Six of these planets give most of the torque in an oil-filled drum motor. Each turns at about 140 rpm on a standing pin, between a sun inside and a ring gear outside, both of glass-filled nylon. Heights count from the planet's lower end, which faces the pin's boss.

- Gear data: module 1.5, 20°, 13 teeth; sun 33 teeth, ring 60 teeth; centre distance 34.85 mm to both.
- Sun and ring have 0.6° of draft and suit a planet that is thickest at its lower end. Face width: 24 mm.
- Pin: hardened steel, 8 mm across; its head, 11 mm across and 1.5 mm thick, starts at 22.2 and must not stand above the planet.
- Load: 71 N on each of two opposite teeth, continuous; 122 N in a jam.
- Oil at up to about 80 °C.
- 120,000 a year.

Each tooth is bent one way by the sun and the other way by the ring. At 71 N / (24 x 1.5 mm²) x a form factor of about 3 that is 6 MPa, which acetal should bear hot; a life test has to confirm it. It also slides well on steel and nylon, so the planet needs no bush.

Thirteen teeth would be undercut at the root. A profile shift of 0.25 avoids that, and makes the planet fit a centre distance between the plain values of 34.5 mm to the sun and 35.25 mm to the ring.

The teeth taper by 0.6° to match their neighbours and to leave the mould.

The bore is 8.2 mm, moulded on a tapered core and then reamed, because a drafted bore would carry the pin at one end only. On 22 mm of length the pin's pressure is 142 / (8 x 22) = 0.8 MPa. A recess 2 mm deep at the narrow end takes the pin's head.

The model, in CadQuery:

```python
"""Last planet."""

from math import acos, cos, degrees, pi, radians, sin, tan
import cadquery as cq

MODULE, PRESSURE, BACKLASH, TOOTH_DRAFT = 1.5, 20, 0.2, 0.6
LAST_PLANET_Z = 13
LAST_SHIFT = 0.25
LAST_W = 24
LAST_PIN_D = 8
PIN_HEAD = 1.5
PIN_SUNK = 2
RUN = 0.2


def polar(radius, angle):
    return radius * cos(radians(angle)), radius * sin(radians(angle))


def gear(z, teeth, shift=0, grow=0):
    """Involute teeth with round roots at height z, the first on +x, grown all round by grow."""
    angle, pitch_r = radians(PRESSURE), MODULE * teeth / 2
    base = pitch_r * cos(angle)
    thick = MODULE * (pi / 2 + 2 * shift * tan(angle)) - BACKLASH / 2 + 2 * grow / cos(angle)
    root, tip = pitch_r + (shift - 1.25) * MODULE + grow, pitch_r + (shift + 1) * MODULE + grow
    low = max(base, root + 0.3 * MODULE)

    def flank(r, middle, side):
        roll = acos(base / r)
        return polar(r, middle + side * degrees(thick / 2 / pitch_r + tan(angle) - angle - tan(roll) + roll))

    step, mid = 360 / teeth, (2 * low + tip) / 3
    outline = cq.Workplane("XY", origin=(0, 0, z)).moveTo(*flank(low, 0, -1))
    for a in [k * step for k in range(teeth)]:
        outline = (
            outline.threePointArc(flank(mid, a, -1), flank(tip, a, -1))
            .threePointArc(polar(tip, a), flank(tip, a, 1))
            .threePointArc(flank(mid, a, 1), flank(low, a, 1))
            .threePointArc(polar(root, a + step / 2), flank(low, a + step, -1))
        )
    return outline.close().val()


def drafted_gear(wide_end, narrow_end, *size):
    """The planet's long teeth: sun, planets and ring have matching draft, so they bear along the whole face."""
    grow = abs(wide_end - narrow_end) / 2 * tan(radians(TOOTH_DRAFT))
    ends = [gear(z, *size, grow=side * grow) for z, side in ((wide_end, 1), (narrow_end, -1))]
    return cq.Workplane(obj=cq.Solid.makeLoft(ends, True))


head = LAST_PIN_D / 2 + PIN_HEAD + RUN
bore = cq.Workplane("XY").circle((LAST_PIN_D + RUN) / 2).extrude(LAST_W)
# takes the pin's head, at the narrow end of the teeth
head_room = cq.Solid.makeCone(head, head + 0.1, PIN_SUNK, pnt=cq.Vector(0, 0, LAST_W - PIN_SUNK))

result = drafted_gear(0, LAST_W, LAST_PLANET_Z, LAST_SHIFT).cut(bore).cut(cq.Workplane(obj=head_room))
```
